Right half of the fin of a small T-tailed aircraft, glued to a left half on the centre plane.

- Datum: y aft from the fin post's axis, z up from the tail tube's axis, in mm.
- Collar round the tail tube: 24 diameter, y = -147 to 10.
- Carbon post: 10 diameter, upright at y = 0. Sockets of 13 diameter surround its lowest 22 and its highest 20.
- Tailplane saddle: 23 wide, y = -25 to 53, lands at z = 194. It brings 18 N.
- Rudder hinge line: top at y = 57, z = 193, leaning 14.5° aft; hinge points 25 and 136 down it; throw 25° each way.
- Rudder servo: 22.8 x 12.2, on the centre plane, output at y = -27, z = 97. It goes in from the left, and its 17 arm swings on the right.
- The rudder's lead rises from the tube at y = -18, with a plug to be housed.
- The elevator's lead rises inside the post. Its plug and socket lie behind the post, at y = 14 to 36, z = 180 to 184, and are lifted out through the top.
- 3,000 a year.

The post takes the tailplane's load, so the shell is a fairing that holds post, servo and leads in line. EPO bead foam, steam-moulded, is light enough for the far end of a long tail.

Parting the fin on its centre plane turns every buried space into an open half pocket: collar, post, sockets, cable ways and plug wells. One core forms them all, and the leads are laid in before the halves close.

The servo goes in from the left, so this side keeps a closed wall of about 3 to 6 mm over it. Only a slot 6 × 26 mm lets the arm through.

The foot swells into an oval round the 24 mm collar, which gives the glue a long seat. Along the hinge the foam is bevelled by 13.5°. With the same bevel on the rudder that allows 27°, 2° more than the throw.

The model, in CadQuery:

```python
"""Right fin shell.

Drawn in the aircraft's coordinates, x to the left, y aft and z up: the fin post's axis lies at y = 893, and that of the tail tube (the boom) at z = 100.
"""

import math
import cadquery as cq

GLUE = 0.05  # bond line
EDGE = 3
END_GAP = 1.5
BOOM_Z = 100
BOOM_D = 20
SOCKET_R = BOOM_D / 2 + 2
COLLAR = [(12.5, 726), (17, 736), (18, 745), (SOCKET_R, 746)]  # (radius, y)
TEE_END_Y = 903
POST_Y = 893
POST_D = 10
POST_SOCKET = 22
POST_WALL = 1.5
LEAD_WAY_Y, LEAD_WAY_D = 875, 9.5  # the rudder's lead and its plug pass here
RUDDER_WELL, ELEVATOR_WELL = (12, 134, 176), (12, 901, 932, 280)  # for the servos' plugs: diameter, from z, to z; width, from y, to y, floor
TAIL_SECTION = [(1, 0), (0.85, 0.38), (0.7, 0.69), (0.5, 0.94), (0.3, 1), (0.15, 0.9), (0.06, 0.66), (0.015, 0.35)]
FIN = [(104, 770, 938, 26, 6.5), (128, 799, 947, 26, 6.5), (160, 816, 956, 25, 5), (225, 843, 972, 23, EDGE), (294, 870, 988, 20, EDGE)]
FIN_FOOT = [(746, 19, 81, 119, 100, 2, 2), (775, 21, 79, 126, 100, 2, 2), (820, 21, 79, 128, 100, 2, 2), (870, 18, 81, 123, 100, 2, 2), (906, 15, 85, 118, 100, 2, 2), (930, 5, 98, 111, 104, 2, 2)]
RUDDER_TOP, RUDDER_SWEEP, RUDDER_L, RUDDER_THROW = (950, 293), 14.5, 158, 25  # (y, z) of the hinge line's top
RUDDER_HINGES, RUDDER_HORN = (25, 136), 114  # down the hinge line
RUDDER_SEAT = 4.9
TAIL_Z, TAIL_T = 309, 14
SADDLE_Z = (FIN[-1][0], TAIL_Z - TAIL_T / 2)
SERVO_L, SERVO_W, SERVO_EARS, SERVO_EAR_T = 22.8, 12.2, 32.3, 2.5  # 12 g class
SERVO_DOWN = 15.9
SERVO_AXIS = 6.1
ARM_R = 17
ARM_Z = 14.25
HORN_DROP = 13
LINK_L = 57
LEAD_SOCKET = (10.5, 18, 4)
LEAD_MATE = 10
HINGE_D, HINGE_LEG, HINGE_GAP = 3.2, 13, 0.4  # 1/8 inch hinge points
# x runs down the hinge line, y aft and z to the left
RUDDER_FRAME = (
    cq.Location((0, *RUDDER_TOP))
    * cq.Location((0, 0, 0), (1, 0, 0), -RUDDER_SWEEP)
    * cq.Location((0, 0, 0), (0, 1, 0), 90)
)


def block(x0, x1, y0, y1, z0, z1):
    return cq.Workplane("XY").box(x1 - x0, y1 - y0, z1 - z0, centered=False).translate((x0, y0, z0))


def upright_rod(d, y, z0, z1):
    return cq.Workplane("XY", origin=(0, y, z0)).circle(d / 2).extrude(z1 - z0)


def faired(rows, count):
    """Rows at even steps, on curves that pass through the given ones and never overshoot them."""
    steps = [math.hypot(b[0] - a[0], max(abs(v - u) for u, v in zip(a[1:4], b[1:4]))) for a, b in zip(rows, rows[1:])]
    rates = [[(v - u) / h for u, v in zip(a, b)] for a, b, h in zip(rows, rows[1:], steps)]
    slopes = [rates[0], *([2 * p * q / (p + q) if p * q > 0 else 0 for p, q in zip(a, b)] for a, b in zip(rates, rates[1:])), rates[-1]]
    out = []
    for i in range(count):
        s, k = i * sum(steps) / (count - 1), 0
        while k < len(steps) - 1 and s > steps[k]:
            s, k = s - steps[k], k + 1
        t, h = s / steps[k], steps[k]
        out.append([(1 + 2 * t) * (1 - t) ** 2 * a + t * (1 - t) ** 2 * h * p + t * t * (3 - 2 * t) * b + t * t * (t - 1) * h * q for a, b, p, q in zip(rows[k], rows[k + 1], slopes[k], slopes[k + 1])])
    return out


def oval_point(y, half, high, mid, full, degrees):
    c, s = math.cos(math.radians(degrees)), math.sin(math.radians(degrees))
    reach = (abs(c) ** full + abs(s) ** full) ** (-1 / full)
    return cq.Vector(-half * reach * c, y, mid + high * reach * s)


def hull(rows, count):
    """A smooth body along y through oval sections."""
    wires = []
    for y, half, bottom, top, mid, above, below in faired(rows, count):
        points = [oval_point(y, half, *((top - mid, mid, above) if a < 180 else (mid - bottom, mid, below)), a) for a in range(0, 360, 15)]
        wires.append(cq.Wire.assembleEdges([cq.Edge.makeSpline(points, periodic=True, parameters=list(range(25)))]))
    return cq.Solid.makeLoft(wires)


def tail_foil(station, front, back, thick, edge=EDGE):
    """The symmetric tail section, with its chord along y."""
    side = [(front + f * (back - front), (h * (thick - 0.3 * edge) + f * edge) / 2) for f, h in TAIL_SECTION]
    points = [cq.Vector(-v, u, station) for u, v in [*side, (front, 0), *((u, -v) for u, v in reversed(side))]]
    knots = [-math.sqrt(f) for f, _ in TAIL_SECTION] + [0] + [math.sqrt(f) for f, _ in reversed(TAIL_SECTION)]
    return cq.Wire.assembleEdges([cq.Edge.makeSpline(points, parameters=knots), cq.Edge.makeLine(points[-1], points[0])])


def fin_blade():
    return cq.Solid.makeLoft([tail_foil(*row) for row in faired(FIN, 9)])


def behind_hinge():
    """All that lies behind the bevel of the fin."""
    bevel = HINGE_GAP + 40 * math.tan(math.radians(RUDDER_THROW / 2 + 1))
    outline = [(-HINGE_GAP, 0), (-bevel, 40), (90, 40), (90, -40), (-bevel, -40)]
    room = cq.Workplane("YZ", origin=(-15, 0, 0)).polyline(outline).close().extrude(15 + RUDDER_L + END_GAP)
    return room.val().moved(RUDDER_FRAME)


def servo_pocket():
    """Room for a servo that lies on its side, and for its arm's hub and swing."""
    x, y = RUDDER_HORN, -math.sqrt(LINK_L**2 - (RUDDER_SEAT + HORN_DROP - ARM_R) ** 2)  # the servo's axis
    ear = (SERVO_EARS - SERVO_L) / 2 + 0.3
    near, far, top = SERVO_AXIS, SERVO_AXIS - SERVO_L, ARM_Z - 3
    outline = [(far, -SERVO_DOWN), (near + ear, -SERVO_DOWN), (near + ear, SERVO_EAR_T), (near, SERVO_EAR_T), (near, top), (far, top), (far, SERVO_EAR_T), (far - ear, SERVO_EAR_T), (far - ear, -1), (far, -1)]
    case = cq.Workplane("XY").polyline([(x + ARM_Z - v, y + u) for u, v in outline]).close().extrude(SERVO_W / 2, both=True)
    hub = block(x - 3, x + 3, y - 5, y + 5, -5, SERVO_W / 2)
    swing = block(x - 3, x + 3, y - 13, y + 13, -30, 0)
    return [tool.val().moved(RUDDER_FRAME) for tool in (case, hub, swing)]


def hinge_holes():
    """Each hinge point's leg lies along y in the fin."""
    holes = (
        cq.Workplane("XZ", origin=(0, 1, 0))
        .pushPoints([(x, 0) for x in RUDDER_HINGES])
        .circle(HINGE_D / 2 + GLUE)
        .extrude(HINGE_LEG + 2)
    )
    return [hole.moved(RUDDER_FRAME) for hole in holes.solids().vals()]


def fin_pockets():
    """All that opens to the joint between the fin's shells."""
    top, (width, front, back, floor), (wide, long, thick) = SADDLE_Z[0], ELEVATOR_WELL, LEAD_SOCKET
    post_socket_d = POST_D + 2 * POST_WALL + 0.2
    return [
        cq.Workplane("XZ", origin=(0, TEE_END_Y + 0.5, BOOM_Z)).circle(SOCKET_R + GLUE).extrude(TEE_END_Y + 0.5 - COLLAR[0][1]),
        upright_rod(POST_D + 2 * GLUE, POST_Y, BOOM_Z, top + 5),
        upright_rod(post_socket_d, POST_Y, BOOM_Z, BOOM_Z + SOCKET_R + POST_SOCKET + 0.5),
        upright_rod(post_socket_d, POST_Y, SADDLE_Z[1] - POST_SOCKET - 0.5, top + 5),
        upright_rod(LEAD_WAY_D, LEAD_WAY_Y, BOOM_Z, RUDDER_WELL[1]),
        block(-wide / 2, wide / 2, LEAD_WAY_Y - thick / 2, LEAD_WAY_Y + thick / 2, RUDDER_WELL[1], RUDDER_WELL[1] + long),  # it holds the rudder's socket
        upright_rod(RUDDER_WELL[0], LEAD_WAY_Y, RUDDER_WELL[1] + LEAD_MATE, RUDDER_WELL[2]),
        block(-width / 2, width / 2, front + 1, back + 5, floor, top + 5),
        *servo_pocket(),
        *hinge_holes(),
    ]


shell = (
    cq.Workplane(obj=fin_blade())
    .union(cq.Workplane(obj=hull(FIN_FOOT, 12)))
    .cut(behind_hinge())
    .intersect(block(-50, 0, 700, 1050, 50, 350))
)
for pocket in fin_pockets():
    shell = shell.cut(pocket)

result = shell
```
